An operator starts a rack box by pressing a 12 mm round button in its front cover, which is 1.6 mm thick with a 12.5 mm hole. Behind it, measured from the cover's face, a steel plate starts at 4 mm and has a 9.5 mm hole. Through that hole comes the 3.5 mm plunger of a switch, its free end at 3.0 mm, with 1.3 mm of travel at 3.5 N. The button must not rattle or fall out, has no other spring than the switch, and should resist flame; 2,000 are made a year.

With no spring of its own, the button has to be trapped between cover and switch. A 15 mm flange, 1.1 mm thick, stops it behind the cover. A central stem ends 3.4 mm behind the face, so it holds the plunger 0.4 mm in. That preload stops rattle and leaves 0.9 mm of stroke.

At full stroke the flange's back has moved from 2.7 to 3.6 mm, still 0.4 short of the steel plate, so under a square push the switch closes first. A push off centre tilts the button: the flange's edge meets the plate after 1.3 mm, when the stem has moved only about 0.7, and the button then levers on that edge to close the switch. That takes more force: 3 mm off centre, 3.5 x 7.5 / 4.5 = 5.8 N. The cost of closing the switch first is that a hard square push loads it before the plate helps.

The rim stands 0.6 mm proud and the top is dished, so a finger finds it. The back is hollowed to leave a 1.6 mm web in the middle and a wall of just over 1 mm, which keeps sink marks off the face. It is a plain round moulding in flame-retardant PC-ABS from a two-plate tool with no side cores.

The model, in OpenSCAD:

```openscad
// Power button.

$fn = 96;

WALL = 1.6;
BUTTON_D = 12;
BUTTON_FLANGE = 15;
BUTTON_BACK = WALL + 1.1;
SWITCH_H = 5;
PRELOAD = 0.4;
PANEL_BOARD_Y = 8;

r = BUTTON_D / 2;
flange = BUTTON_FLANGE / 2;
back = -BUTTON_BACK;
tip = SWITCH_H - PRELOAD - PANEL_BOARD_Y;
dish_x = r - 1.2;
dish_r = (dish_x^2 + 0.4^2) / (2 * 0.4);
dish_angle = asin(dish_x / dish_r);
dish_steps = 16;

// dished for the finger
dish = [for (i = [0 : dish_steps - 1])
    let (a = dish_angle * i / dish_steps)
    [dish_r * sin(a), 0.2 + dish_r * (1 - cos(a))]];

rotate_extrude()
    polygon(concat(
        [[dish_x, 0.6], [r - 0.6, 0.6], [r - 0.05, 0], [r, -WALL], [flange - 0.05, -WALL], [flange, back], [r - 1.1, back],
         [r - 1.2, -1.4], [1.05, -1.4], [1, tip], [0, tip]],
        dish
    ));
```
